A small servo tilts each eyebrow of a robot's face, and this part joins the two. Measure from the top of the servo's case, along its shaft.

The shaft has a 20-tooth spline, 4.8 mm over the tips and 4 mm long. The brow is soft silicone. Its back lies 20.8 mm out, with a pocket 3.5 wide, 2.6 high and 4.9 deep on the shaft's axis. The brow should pull off by hand for cleaning, yet follow the servo through 20° each way.

Between them the part passes a slot in the face, 6.4 mm wide, and must not rub there. The servo gives 0.2 N m at most. Four a year.

The job is a spline at one end, a grip in silicone at the other and a thin neck between. I print it in resin, standing up, so that the teeth come out with it.

A 9 mm collar holds the spline socket and starts 0.6 mm above the case. The shank is 5 mm thick, which leaves 0.7 mm on each side in the face's slot. At 0.2 N m it sees 16 × 200 / (π × 5³) = 8 MPa, and the slimmer tip at most 200 / (0.22 × 4 × 3²) = 25 MPa.

The tip is a blade of 4 × 3 mm, 5.5 mm long. It is 0.5 and 0.4 mm larger than the pocket, so the silicone grips it, and its flat sides carry the tilt.

The collar is glued to the shaft. A horn screw would need a passage through the shank, and its 3.8 mm head would leave only 0.6 mm of wall.

CAD program (build123d, mm):

```python
"""Brow stem."""

from functools import cache
from math import cos, radians, sin
from build123d import *

def polar(r, angle):
    return r * cos(radians(angle)), r * sin(radians(angle))


Z = Vector(0, 0, 1)
CUT = Mode.SUBTRACT
HOME = Location()
HORN = (0.6, 5.6)
SPLINE_TEETH, SPLINE_R = 20, (2.4, 2.1)  # micro servo spline 20T x 4.8: tips and roots


def point(frame, *p):
    return tuple(round(v, 4) for v in (frame * Pos(*p)).position)


def heading(frame, way):
    return tuple(round(v, 6) for v in (frame * Pos(way)).position - frame.position)


def block(x0, x1, y0, y1, z0, z1, mode=Mode.ADD):
    with Locations(((x0 + x1) / 2, (y0 + y1) / 2, (z0 + z1) / 2)):
        Box(abs(x1 - x0), abs(y1 - y0), abs(z1 - z0), mode=mode)


def rod(d, start, way, length, mode=Mode.ADD):
    add(Solid.make_cylinder(d / 2, length, Plane(start, z_dir=way)), mode=mode)


def outline(points, r=0):
    """A face within corners (u, v) or (u, v, radius)."""
    with BuildSketch() as sketch:
        Polygon(*[p[:2] for p in points], align=None)
        for p in points:
            if radius := p[2] if len(p) > 2 else r:
                fillet(sketch.vertices().sort_by_distance((*p[:2], 0))[0], radius)
    return sketch.sketch


def spline_section(play):
    return outline([polar(SPLINE_R[k % 2] + play, 180 * k / SPLINE_TEETH) for k in range(2 * SPLINE_TEETH)])


def horn_socket(at, screw=True):
    extrude(at * spline_section(0.05), amount=4, dir=heading(at, Z), mode=CUT)
    if screw:
        rod(2.2, point(at, 0, 0, 0), heading(at, Z), HORN[1] + 0.01, CUT)


@cache
def make_brow_stem():
    with BuildPart() as stem:
        rod(9, (0, 0, HORN[0]), Z, 6)
        rod(5, (0, 0, 6), Z, 14)
        block(-1.5, 1.5, -2, 2, 20, 25.5)
        horn_socket(HOME, screw=False)
    return stem.part


result = make_brow_stem()
```
